This is the turning body of a worm-driven rotary table. Heights are from the lower face of its lower bearing.

- Two 6804 bearings (outer ring Ø32 × 7) at 0 to 7 and 13 to 20, outer rings turning with the part. The inner rings are pushed together with 75 N.
- A bronze worm wheel, bore Ø40 H7, at 7 to 13. It must slip on this part at 1.6 N·m as overload relief. From below it is pressed up with 300 N by a 1.2 mm plate, a 2.5 mm spring and an M40 × 1 nut, 3 mm high. The plate turns with your part: its opening is Ø40.3 with two flats 37.3 mm apart.
- A dial rests on top at 23.9, with a Ø31.96 spigot 3.5 mm long and four M2.5 screws on a 25 mm radius.

Fixed parts leave a radius of 27.9 mm, and a flange lies 1 mm below. The dial's arm tilts it with 3 N·m. Grease and some dust. Make 200 a year.

Everything that must run true sits on one turned piece of 6061-T6: both bearing seats, the dial face, the wheel's journal and its shoulder are cut in one chucking.

The seats are Ø31.98 for a press fit. A 6 mm rib between them takes the outer rings and sets the centres 13 mm apart, so 3 N·m gives 230 N per bearing. The dial's spigot centres in the upper seat.

Outside, a Ø39.96 journal lets the wheel turn, and a Ø47 shoulder at 13 mm is the upper friction face. Both are hard anodised, since bronze slides on them; seats and threads are masked. The coat must be 25 µm thick: half of it grows outward, so the journal ends at Ø39.985 at most and stays free in the wheel. A 50 µm coat would bring it to Ø40.01 and could jam the wheel. The journal's lower end carries the M40 × 1 thread and two flats 37 mm apart, which key the plate. They end 0.5 mm inside the wheel, so the plate can follow wear. The wall at the flats is 2.5 mm.

The head is Ø55, enough to hold the dial's screws and 0.4 mm inside the room allowed.

The part in build123d (millimetres):

```python
"""Rotor. Z = 0 lies 7.5 mm below the lower face of the lower bearing."""

import math
from build123d import *

EDGE = 0.5
LEAD_IN = 0.3
HOUSING_H = 31
MAIN_OD = 32
MAIN_W = 7
MAIN_SEAT_D = MAIN_OD - 0.02  # N6: the outer rings turn, and are pressed in
BEARING_Z, RIB_H, RING_ID = 7.5, 6, 29.5  # the outer rings are pressed against a rib of the rotor, back to back, and the spring that pushes the inner rings together takes up their widths
BEARING_2_Z = BEARING_Z + MAIN_W + RIB_H
ROTOR_PILOT_D, ROTOR_BODY_D, ROTOR_HEAD_D, ROTOR_HEAD_Z = 40, 47, 55, 24
WHEEL_JOURNAL_D = ROTOR_PILOT_D - 0.04  # h7 before hard anodising, in the wheel's H7 bore: the wheel turns on it when the clutch slips
GAP = 0.4
DIAL_Z = HOUSING_H + GAP
DIAL_SCREW_R = 25
WHEEL_W = 6
WORM_Z = 17.5
WHEEL_Z = WORM_Z - WHEEL_W / 2
CLUTCH_FLATS = 37
FLATS_END = WHEEL_Z + EDGE


def chamfered(corners):
    """The points (r, z) of a turned section whose corners are (r, z) or (r, z, chamfer)."""
    points = []
    for k, (r, z, *c) in enumerate(corners):
        for other in (corners[k - 1], corners[(k + 1) % len(corners)]) if c else ():
            share = c[0] / math.dist((r, z), other[:2])
            points.append((r + (other[0] - r) * share, z + (other[1] - z) * share))
        points += [] if c else [(r, z)]
    return points


def section(corners):
    """The half section of a piece that is turned about Z."""
    with BuildSketch(Plane.XZ) as sketch:
        Polygon(*chamfered(corners), align=None)
    return sketch.sketch


ROTOR_SECTION = [(MAIN_SEAT_D / 2, BEARING_Z, EDGE), (WHEEL_JOURNAL_D / 2, BEARING_Z, 0.7), (WHEEL_JOURNAL_D / 2, WHEEL_Z + WHEEL_W), (ROTOR_BODY_D / 2, WHEEL_Z + WHEEL_W),
                 (ROTOR_BODY_D / 2, ROTOR_HEAD_Z), (ROTOR_HEAD_D / 2, ROTOR_HEAD_Z), (ROTOR_HEAD_D / 2, DIAL_Z, LEAD_IN), (MAIN_SEAT_D / 2, DIAL_Z, EDGE),
                 (MAIN_SEAT_D / 2, BEARING_2_Z), (RING_ID / 2, BEARING_2_Z), (RING_ID / 2, BEARING_Z + MAIN_W), (MAIN_SEAT_D / 2, BEARING_Z + MAIN_W)]

with BuildPart() as rotor:
    revolve(section(ROTOR_SECTION), Axis.Z)
    with Locations((0, 0, DIAL_Z)), PolarLocations(DIAL_SCREW_R, 4, 45):
        Hole(2.5 / 2, DIAL_Z - ROTOR_HEAD_Z)
    with Locations((0, 0, BEARING_Z)), PolarLocations(CLUTCH_FLATS / 2, 2):  # flats for the clutch plate
        Box(ROTOR_PILOT_D, ROTOR_PILOT_D, FLATS_END - BEARING_Z, align=(Align.MIN, Align.CENTER, Align.MIN), mode=Mode.SUBTRACT)

result = rotor.part
```
